Sprung wheel arms under a robot rock a few degrees on steel pins. Each pivot has two of these bearings, one pressed in from each side.

- Arm: aluminium, 25 mm thick, with a 16 mm through bore.
- Pin: 11.96 mm diameter, fixed in a fork.
- Fork: 28.2 mm between its inner faces; the arm must not rub on it.
- Load: up to 2.2 kN radially on each bearing, because the wheel stands well to one side of the arm.
- Motion: slow rocking, under ±7°.
- Dusty rooms, with grease at assembly only.

Three pivots to a robot make 600 pieces a year.

The load is high for the size and the motion slow, which suits a greased bronze bush better than a ball bearing. Balls that only rock a few degrees wear dents in their tracks.

The body is 11 mm long. Its pressure is 2200 / (12 × 11) = 17 MPa, which phosphor bronze takes at this speed. Two bodies leave 3 mm between them in the arm for grease.

A flange of 22 mm diameter and 1.5 mm thickness takes side thrust. Arm and two flanges measure 28 mm, so 0.1 mm is left at each side of the fork.

The outside is 16.04 mm, a press fit in the 16 mm bore. The bush's own bore is turned to 12.04 mm, because it closes slightly when pressed in, and the pin must still turn.

Outside and bore are turned in one chucking, so they run true; then the bush is parted off and faced.

CAD program (CadQuery, mm):

```python
"""Pivot bush."""

import cadquery as cq

PIN_D = 12
BUSH_D = 16
BUSH_FLANGE = 1.5
EDGE = 0.4

result = (
    cq.Workplane("XY")
    .circle(22 / 2)
    .extrude(-BUSH_FLANGE)
    .edges("%CIRCLE")
    .chamfer(EDGE)
    .faces(">Z")
    .workplane()
    .circle((BUSH_D + 0.04) / 2)
    .extrude(11)
    .faces(">Z")
    .workplane()
    .hole(PIN_D + 0.04)  # the bore closes as it is pressed in
    .faces(">Z")
    .edges()
    .chamfer(EDGE)
    .faces("<Z")
    .edges(cq.selectors.RadiusNthSelector(0))
    .chamfer(EDGE)
)
```
